A small robot car's wheel sits straight on this shaft, which is the last member of the gear train. Lengths run from the middle of the gearbox, plus toward the wheel, in mm.

- Bearings: 5.65 holes in plastic walls, from 7.9 to 9.3 on both sides.
- Drive: nylon pinion, 12 teeth, module 0.5, shift +0.25, from 5.15 to 7.75, on an axis 12 away. Reduction 3, torque up to 64 N mm.
- A loose acetal gear with a tapered bore, 5.9 at its wide end, turns on the shaft between -1.7 and 5.3, five times as fast.
- The wheel's socket starts at 10 and is 8.5 deep, for a 5.4 round with flats 3.7 apart; it narrows inward by 0.6° a side, and its mouth is chamfered by 0.4. A disc with a straight socket, sized for the shaft at -15.0, sits from -15.0 to -17.6.
- Wheel load at 27.5: 3.6 N upward, with 2.9 N sideways at the floor, 33 below.
- 80,000 a year.

The shaft has to run in plastic holes and carry a gear inside and out, so I mould shaft and gear in one piece of acetal, which slides well and needs no pressed joint.

The ratio gives 36 teeth, with a shift of -0.25 to suit the pinion. They lie from 5.45 to 7.75 mm, which leaves 0.15 to the wall and to the loose gear. From the teeth the shaft tapers from 5.7 mm down to 5.4 at -10, so it draws from the mould and follows the loose gear's bore; that gear's seat measures 5.7 to 5.56. Acetal on acetal wears and squeaks when dry, so the seat needs silicone grease at assembly.

Beyond 10 mm on both sides the section has two flats, with chamfered ends at 18.5. The worst bending is at the wheel socket's mouth: 3.6 x 17.5 + 2.9 x 33 = 159 N mm. As the shaft turns, the load also comes aslant, where the edges of the flats count and the section has about 9.1 mm³. That gives 17 MPa, which plain acetal bears. But a sharp inner corner at the foot of the flats would raise the stress there two to three times, to some 45 MPa, to and fro with each turn, and could start a crack. So each flat ends in a radius of 0.3, which clears the chamfer of the socket's mouth by 0.07. The peak is then about 33 MPa, and only while the car turns.

A bore of 1.4 mm, widening to both ends, cores out the thick middle so that it shrinks more evenly.

The part in FreeCAD (millimetres):

```python
"""Output shaft. Double-ended TT shaft, 5.4 with flats 3.7 apart, moulded in one with its gear."""

from math import acos, cos, pi, radians, sin, tan
import FreeCAD as App
import Part
from FreeCAD import Vector

DRAFT = 0.6
LEAN = tan(radians(DRAFT))
SHAFT_D, SHAFT_FLATS, SHAFT_HALF, SHAFT_SHOULDER, SHAFT_BORE, IDLER_SEAT_D = 5.4, 3.7, 18.5, 10, 1.4, 5.7
FLAT_FOOT_R = 0.3  # stays inside the 0.4 chamfer of the wheel socket's mouth
MODULE, PRESSURE, ADDENDUM, DEDENDUM, BACKLASH, SHIFT = 0.5, radians(20), 1, 1.25, 0.1, 0.25
Z_LARGE = 36
OUTPUT_LEVELS = (5.45, 7.75)


def polar(r, angle):
    return Vector(r * cos(angle), r * sin(angle), 0)


def half_tooth(teeth, shift, r):
    """Half the angle that an involute tooth takes up at radius r."""
    base = MODULE * teeth / 2 * cos(PRESSURE)
    thickness = MODULE * (pi / 2 + 2 * shift * tan(PRESSURE)) - BACKLASH / 2
    slope = acos(base / max(r, base))
    return thickness / (MODULE * teeth) + tan(PRESSURE) - PRESSURE - tan(slope) + slope


def gear_outline(teeth, shift=0.0, phase=0.0, addendum=ADDENDUM):
    """Involute spur gear; the middle of a tooth lies phase pitches from +x."""
    pitch = MODULE * teeth / 2
    tip, root = pitch + MODULE * (addendum + shift), pitch - MODULE * (DEDENDUM - shift)
    start, step = max(pitch * cos(PRESSURE), root + 0.15), 2 * pi / teeth
    foot = half_tooth(teeth, shift, start) + 0.04 / root
    edges = []
    for middle in ((k + phase) * step for k in range(teeth)):
        rise, fall = ([polar(r, middle + way * half_tooth(teeth, shift, r)) for r in (start, (start + tip) / 2, tip)] for way in (-1, 1))
        edges.append(Part.Arc(*rise).toShape())
        edges.append(Part.LineSegment(rise[-1], fall[-1]).toShape())
        edges.append(Part.Arc(*reversed(fall)).toShape())
        gap = [fall[0], polar(root, middle + foot), polar(root, middle + step - foot), polar(start, middle + step - half_tooth(teeth, shift, start))]
        edges += [Part.LineSegment(a, b).toShape() for a, b in zip(gap, gap[1:])]
    return Part.Face(Part.Wire(edges))


neck, end = (SHAFT_D / 2 + (SHAFT_SHOULDER - z) * LEAN for z in (OUTPUT_LEVELS[1], SHAFT_HALF))
profile = [(0, -SHAFT_HALF), (end, -SHAFT_HALF), (neck, -OUTPUT_LEVELS[1]), (IDLER_SEAT_D / 2, OUTPUT_LEVELS[0]), (neck, OUTPUT_LEVELS[1]), (end, SHAFT_HALF),
           (0, SHAFT_HALF), (0, -SHAFT_HALF)]
shaft = Part.Face(Part.makePolygon([Vector(x, 0, z) for x, z in profile])).revolve(Vector(0, 0, 0), Vector(0, 0, 1), 360)

# the flats at both ends, with a radius at their foot
profile = [(SHAFT_FLATS / 2, SHAFT_SHOULDER), (SHAFT_D, SHAFT_SHOULDER), (SHAFT_D, SHAFT_HALF), (SHAFT_FLATS / 2 - (SHAFT_HALF - SHAFT_SHOULDER) * LEAN, SHAFT_HALF),
           (SHAFT_FLATS / 2, SHAFT_SHOULDER)]
flat = Part.Face(Part.makePolygon([Vector(x, -SHAFT_D, z) for x, z in profile])).extrude(Vector(0, 2 * SHAFT_D, 0))
corner = Vector(SHAFT_FLATS / 2, 0, SHAFT_SHOULDER)
flat = flat.makeFillet(FLAT_FOOT_R, [e for e in flat.Edges if e.CenterOfMass.distanceToPoint(corner) < 1e-4])
shaft = shaft.cut(flat)
for axis in (Vector(1, 0, 0), Vector(0, 1, 0), Vector(0, 0, 1)):
    shaft = shaft.cut(flat.rotated(Vector(0, 0, 0), axis, 180))
shaft = shaft.removeSplitter()
shaft = shaft.makeChamfer(0.3, [e for e in shaft.Edges if abs(abs(e.CenterOfMass.z) - SHAFT_HALF) < 1e-4])

gear = gear_outline(Z_LARGE, -SHIFT).extrude(Vector(0, 0, OUTPUT_LEVELS[1] - OUTPUT_LEVELS[0]))
shaft = shaft.fuse(gear.translated(Vector(0, 0, OUTPUT_LEVELS[0]))).removeSplitter()

waist = Vector(0, 0, OUTPUT_LEVELS[1])
for reach, way in ((SHAFT_HALF - OUTPUT_LEVELS[1], 1), (SHAFT_HALF + OUTPUT_LEVELS[1], -1)):
    shaft = shaft.cut(Part.makeCone(SHAFT_BORE / 2, SHAFT_BORE / 2 + reach * LEAN, reach, waist, Vector(0, 0, way)))

result = shaft.removeSplitter()
Part.show(result)
```
